In the axial magnetic bearing of a vacuum pump, a steel disc on the shaft spins between two electromagnets. This part sets the distance between the magnets.

The disc has a radius of 31 mm and is 8 mm thick. With the shaft centred it needs 0.5 mm of air above and below. It can move 0.1 mm sideways at either backup bearing. Both magnets are round, radius 38, with flat faces; take the lower face of the upper one as z = 0. Four M3 screws pass through the lower magnet into the upper one, at radius 35, at 45° and every 90° from there. They hold your part as well.

The magnets pull with up to 600 N when the disc is at the near end of its travel, and their flux must go through the disc, not round it. Cables hang outside, so stay within radius 41. Vacuum under nitrogen, up to 80 °C. 600 a year.

The height follows from the disc: 8 + 2 × 0.5 = 9 mm. It sets both magnet gaps at once, so the two faces must be flat and parallel, which a turned ring gives cheaply.

The material matters more than the strength. A ring of plain steel would link the outer poles of the two magnets and lead flux past the disc. Stainless 304 is practically non-magnetic and does not rust.

The bore is radius 32, which keeps 1 mm from the spinning disc, several times its sideways play. The outside is radius 38, flush with the magnets and clear of the cables. That leaves a 6 mm wall with the screws in the middle: four holes of 3.4 mm, with 1.3 mm of metal on either side. About 1,280 mm² remains to press on, so 600 N adds only 0.5 MPa and the gap hardly changes under load.

CAD program (OpenSCAD, mm):

```openscad
// Gap ring. Drawn from z = 0 up, with its lower face at 0; in place it lies
// 9 mm lower, with its upper face against the upper magnet at z = 0.

$fn = 96;

THRUST_GAP = 0.5;
CUP_R = 38;
// Tie bolts: M3
TIE_BOLT_CLEAR = 3.4;
TIE_BOLT_R = 35;
TIE_BOLT_N = 4;
TIE_BOLT_START = 45;
DISC_R = 31;
DISC_T = 8;
GAP_RING_H = DISC_T + 2 * THRUST_GAP;
eps = 0.01;

module circle_of(r, n, start) {
    for (i = [0 : n - 1])
        rotate([0, 0, start + 360 * i / n])
            translate([r, 0, 0])
                children();
}

module ring(inner, outer, height) {
    difference() {
        cylinder(r = outer, h = height, $fn = 192);
        translate([0, 0, -eps])
            cylinder(r = inner, h = height + 2 * eps, $fn = 192);
    }
}

difference() {
    ring(DISC_R + 1, CUP_R, GAP_RING_H);
    circle_of(TIE_BOLT_R, TIE_BOLT_N, TIE_BOLT_START)
        translate([0, 0, -eps])
            cylinder(d = TIE_BOLT_CLEAR, h = GAP_RING_H + 2 * eps);
}
```
